- Holds six hydraulic pipes down on the lower half of a clamp, across a rock breaker's boom.
- Positions count from the boom's middle plane, heights from the pipes' centres.
- Pipes on each side: 20 mm diameter at 80 and 118 mm, 25 mm diameter at 157 mm.
- The lower half is 20 mm thick. Its top face is 0.5 mm below the pipes' centres, with M8 threads 22 mm deep at 99 and 136 mm on each side.
- The pipes carry up to 250 bar, and shake with every blow of the hammer.
- It must come off from above, on site, to change a pipe.
- Stones, dust and rain fall on it. 120 are needed a year.

One bar across all six pipes means four bolts and one piece to handle on site. S355 plate, 20 mm thick like the half below, stands up to falling stones. The six seats are part of the cut outline, so the only further work is four drilled holes.

The bar is 357 mm long, which leaves 9 mm of steel outside the outermost pipes. Its top is 26 mm above the pipes' centres, so 13.5 mm remains over the 25 mm pipes. Its upper corners are rounded to 10 mm.

The 9 mm bolt holes run down between the pipes. The tightest wall, between the outer bolt and the 20 mm pipe, is 3.5 mm. An M8 × 45 bolt passes through and still has 18.5 mm in the thread below.

The lower face starts 0.5 mm above the pipes' centres. That leaves a 1 mm gap between the halves, so bolt force goes into the pipes.

The part in build123d (millimetres):

```python
"""Wide cap, drawn lying flat: x runs across the boom from its middle plane, y up from the pipes' centres, z through the thickness."""

import math
from collections import namedtuple
from itertools import pairwise
from build123d import *

Drilled = namedtuple("Drilled", "at along d depth thread pitch", defaults=(0, 0))  # thread: its length, if d is tapped
COARSE = {6: 1, 8: 1.25, 10: 1.5, 12: 1.75, 16: 2, 20: 2.5, 24: 3, 30: 3.5}


def path(points, closed=False):
    """Straights and arcs. (x, y) is a corner; (x, y, r) is a circle that the line passes round, turning left if r > 0."""
    stops = [(Vector(*p[:2]), p[2] if len(p) > 2 else 0) for p in points]
    straights, edges = [], []
    for (a, ra), (b, rb) in pairwise(stops + stops[:closed]):
        ahead = (b - a).normalized().rotate(Axis.Z, math.degrees(math.asin((ra - rb) / (b - a).length)))
        right = Vector(ahead.Y, -ahead.X)
        straights.append((a + right * ra, b + right * rb, ahead))
    for (start, end, ahead), following in zip(straights, [*straights[1:], straights[0] if closed else None]):
        edges.append(Edge.make_line(start, end))
        if following and (following[0] - end).length > 1e-6:
            edges.append(Edge.make_tangent_arc(end, ahead, following[0]))
    return Wire(edges)


def outline(points):
    return Face(path(points, closed=True))


def facing(at, out):
    """A place with its z along out."""
    return Plane(at, z_dir=out).location


def drill_size(hole):
    """Diameter and depth of the drilling: a thread's core hole runs on three pitches, unless its depth is given."""
    pitch = hole.pitch or COARSE.get(hole.d, 0)
    return (hole.d - pitch, hole.depth or hole.thread + 3 * pitch) if hole.thread else (hole.d, hole.depth)


def drill(holes, point=True):
    """Drilled and tapped holes, with the drill's point."""
    cuts = []
    for hole in holes:
        diameter, depth = drill_size(hole)
        core = diameter / 2
        wall = [(hole.d / 2, 0), (hole.d / 2, hole.thread), (core, hole.thread)] if hole.thread else [(core, 0)]
        section = outline([(0, 0), *wall, (core, depth), (0, depth + point * core / math.tan(math.radians(59)))])
        cuts.append(facing(hole.at, hole.along) * Solid.revolve(Plane.XZ * section, 360, Axis.Z))
    if cuts:
        add(cuts, mode=Mode.SUBTRACT)


def plate(shape, thickness, cut=(), holes=()):
    """A flat plate with round cut-outs (x, y, diameter) and drilled holes."""
    with BuildPart() as part:
        with BuildSketch():
            add(shape)
            for x, y, diameter in cut:
                with Locations((x, y)):
                    Circle(diameter / 2, mode=Mode.SUBTRACT)
        extrude(amount=thickness)
        drill(holes)
    return part.part


LUG = 20  # thickness of both halves of the clamp
PIPE_HEIGHT = 38
CLAMP_GAP = 1
CAP_HEIGHT = 26
PIPES = {"dipper": (80, 20, 590, 1930), "tilt": (118, 20, 660, 4250), "hammer": (157, 25, 710, 4350)}  # side, size, from, to along the back
CLAMP_WEB, CLAMP_BOLTS = 9, (99, 136)
SINGLE_BOLTS = 22
CLAMPS = {"wide": ([(s * side, size) for side, size, *_ in PIPES.values() for s in (-1, 1)], [s * x for x in CLAMP_BOLTS for s in (-1, 1)]),
          "twin": ([(PIPES[name][0] - CLAMP_BOLTS[1], PIPES[name][1]) for name in ("tilt", "hammer")], [0]),
          "single": ([(0, PIPES["hammer"][1])], [-SINGLE_BOLTS, SINGLE_BOLTS])}


def clamp_holes(kind, cap):
    if cap:
        return [Drilled((x, CAP_HEIGHT, LUG / 2), (0, -1, 0), 9, CAP_HEIGHT + 2) for x in CLAMPS[kind][1]]
    return [Drilled((x, -CLAMP_GAP / 2, LUG / 2), (0, -1, 0), 8, 0, 22) for x in CLAMPS[kind][1]]


kind = "wide"
cap = True

pipes, bolts = CLAMPS[kind]
edges = [x + side * (size / 2 + CLAMP_WEB) for x, size in [*pipes, *((x, 6) for x in bolts)] for side in (-1, 1)]
left, right = min(edges), max(edges)
if cap:
    shape = [(left, CLAMP_GAP / 2), (right, CLAMP_GAP / 2), (right - 10, CAP_HEIGHT - 10, 10), (left + 10, CAP_HEIGHT - 10, 10)]
else:
    shape = [(left, -PIPE_HEIGHT), (right, -PIPE_HEIGHT), (right, -CLAMP_GAP / 2), (left, -CLAMP_GAP / 2)]

result = plate(outline(shape), LUG, [(x, 0, size) for x, size in pipes], clamp_holes(kind, cap))
```
